Bottom plate of the column that carries an aerial camera's pan joint. A fixed gear wheel is screwed under it, and the plate takes the wheel's torque into the column.

Positions are from the pan axis, x to the side, y fore and aft.
1. Column: four M3 posts, 5 mm across, stand on the plate at x ±17, y ±48. Its side plates are 45 mm apart inside.
2. Wheel: M3 screws at y ±42 on the x = 0 line carry the torque. Four more, on an 11.5 mm radius along x and y, hold its hub.
3. A 12 mm shaft passes through. A sleeve, 15 mm outside with a 12.2 mm bore, is clamped on top of the plate.
4. Torque: 10.8 N m when the drive stalls.

Vibration, dry outdoor use. Need: 60 a year.

The torque comes in at two screws and leaves at four posts. At 42 mm radius, 10.8 N m is 129 N on each wheel screw. In a 2.5 mm plate that presses the hole's wall with 129 / (3 x 2.5) = 17 MPa, which phenolic laminate stands easily. Each post, 51 mm from the axis, takes about 53 N. So a routed 2.5 mm laminate plate is enough, and it is lighter than aluminium.

It is 44.6 mm wide and slips between the side plates with 0.2 mm on each side. Its length of 108 mm leaves 4.3 mm beyond the post holes. The corners have a 2 mm radius.

The shaft hole is 12.2 mm, like the sleeve's bore, so the sleeve bears on its full ring. All screw holes are 3.4 mm. Everything is cut from one face in one setting, which keeps the wheel's screws true to the posts.

The model, in CadQuery:

```python
"""Column floor."""

import math
import cadquery as cq

THICK = 2.5
GAP = 45  # between the column's side plates
M3_CLEAR = 3.4
SPOKE_SCREW_R = 42
HUB_SCREW_R = 11.5
SLEEVE_BORE = 12.2
COLUMN_Y = 58
COLUMN_POST_X, COLUMN_POST_Y = 17, 48
COLUMN_POSTS = [(sx * COLUMN_POST_X, sy * COLUMN_POST_Y) for sx in (-1, 1) for sy in (-1, 1)]


def polar(radius, angle):
    return radius * math.cos(math.radians(angle)), radius * math.sin(math.radians(angle))


HUB_SCREWS = [polar(HUB_SCREW_R, 90 * k) for k in range(4)]  # on a wheel's spokes

plate = (
    cq.Workplane("XY")
    .rect(GAP - 0.4, 2 * COLUMN_Y - 8)
    .extrude(THICK)
    .edges("|Z")
    .fillet(2)
)
holes = (
    cq.Workplane("XY")
    .circle(SLEEVE_BORE / 2)
    .pushPoints(COLUMN_POSTS + HUB_SCREWS + [(0, -SPOKE_SCREW_R), (0, SPOKE_SCREW_R)])
    .circle(M3_CLEAR / 2)
    .extrude(THICK)
)

result = plate.cut(holes)
```
